A drone's arm folds at a hinge. This ring locks the hinge straight, and an operator with wet gloves works it without tools. Stations run outward along the arm from the joint face.

**Mating parts**
- Fixed half: a part-ring nose reaching station 21. Its outside is a cone of 5° a side, 48 mm across at station 9.
- Hinge pin: across the arm on the side away from the nose, 27 mm off the arm's axis and 6.5 mm inboard of the joint face.
- Folding half: beside the nose, the same cone but 0.1 mm smaller across; M46 × 2 male thread from 26 to 37, then a 43 mm tail to station 63. An O-ring of 1.5 mm cord sits at station 60 in a groove 40.8 mm across.

**Duty**
- Locked, it takes up all play and holds 15 N m of drop moment on a hard landing.
- Released, it clears the nose and stays on the arm.
- It must not creep loose under rotor vibration.
- Spray and grit; frequent use.

Room: 60 mm diameter, from station 8 outward. Make 1,200 a year.

The bore does three jobs in a row, so the sleeve is turned from tube. First comes a cone of 5° a side that seats on the nose and wedges the joint faces together. Next are 11 mm of M46 × 2 thread. Last is a 43.3 mm bore that runs on the O-ring and squeezes it by 0.25 mm, enough drag to stop creep.

The sleeve starts at station 9. After 5.5 turns, 11 mm, it leaves its thread, and a push takes it on to station 23, which is 2 mm past the nose. The O-ring alone then keeps it on the arm. A tapered lead-in lets the bore pass over the ring at assembly.

Outside it is 52 mm across and 55 mm long, stepping down to 47 mm at the tail. Thirty flutes, 0.6 mm deep, give wet gloves a grip and are cut on the mill. They leave 2.4 mm over the thread and only 1.4 mm at the wide end of the cone, which is why I use 7075-T6. Hard anodising resists wear from grit on cone and thread.

The part in FreeCAD (millimetres):

```python
"""Lock sleeve. z runs outward along the arm from the sleeve's inner end, which is at station 9 when locked."""

import math
import FreeCAD as App
import Part
from FreeCAD import Vector

NOSE_D = 48
NOSE_L = 21
CONE_ANGLE = 5
LOCK_D = 46
LOCK_THREAD = (26, 37)
TAIL_D = 43
LEAD_IN = (44.5, 2)
SLEEVE_X, SLEEVE_L, SLEEVE_D, SLEEVE_STEP, SLEEVE_END_D = 9, 55, 52, 37, 47
FLUTES, FLUTE_D, FLUTE_DEEP, FLUTE_L = 30, 10, 0.6, 29


def turned(profile):
    """A solid of revolution about z from (diameter, z) corners."""
    points = [Vector(d / 2, 0, z) for d, z in profile]
    face = Part.Face(Part.makePolygon(points + points[:1]))
    return face.revolve(Vector(0, 0, 0), Vector(0, 0, 1), 360)


def cone_d(x):
    """The diameter of the lock's cone at that station."""
    return NOSE_D - 2 * (x - SLEEVE_X) * math.tan(math.radians(CONE_ANGLE))


SLEEVE_THREAD = (LOCK_THREAD[0] - SLEEVE_X, LOCK_THREAD[1] - SLEEVE_X)
SLEEVE_OUTSIDE = [(SLEEVE_D - 1, 0), (SLEEVE_D, 0.5), (SLEEVE_D, FLUTE_L), (SLEEVE_D - 2, SLEEVE_STEP), (SLEEVE_END_D + 1, SLEEVE_STEP + 1), (SLEEVE_END_D, SLEEVE_L - 1), (SLEEVE_END_D - 2, SLEEVE_L)]
SLEEVE_INSIDE = [(NOSE_D + 0.6, 0), (cone_d(SLEEVE_X + 0.3), 0.3), (cone_d(NOSE_L - 1.5), NOSE_L - 1.5 - SLEEVE_X), (cone_d(NOSE_L - 1.5), SLEEVE_THREAD[0]), (LOCK_D, SLEEVE_THREAD[0]), (LOCK_D, SLEEVE_THREAD[1]), (LOCK_D + 0.4, SLEEVE_THREAD[1]),
                 (LOCK_D + 0.4, SLEEVE_THREAD[1] + 4), (LEAD_IN[0], SLEEVE_THREAD[1] + 4), (TAIL_D + 0.3, SLEEVE_THREAD[1] + 4 + LEAD_IN[1]), (TAIL_D + 0.3, SLEEVE_L)]
FLUTE_CIRCLE = (SLEEVE_D + FLUTE_D) / 2 - FLUTE_DEEP

sleeve = turned(SLEEVE_OUTSIDE + SLEEVE_INSIDE[::-1])
flute = Part.makeCylinder(FLUTE_D / 2, FLUTE_L + 7, Vector(FLUTE_CIRCLE, 0, 0))
flutes = [flute.rotated(Vector(0, 0, 0), Vector(0, 0, 1), i * 360 / FLUTES) for i in range(FLUTES)]
sleeve = sleeve.cut(flutes).removeSplitter()

result = sleeve
Part.show(result)
```
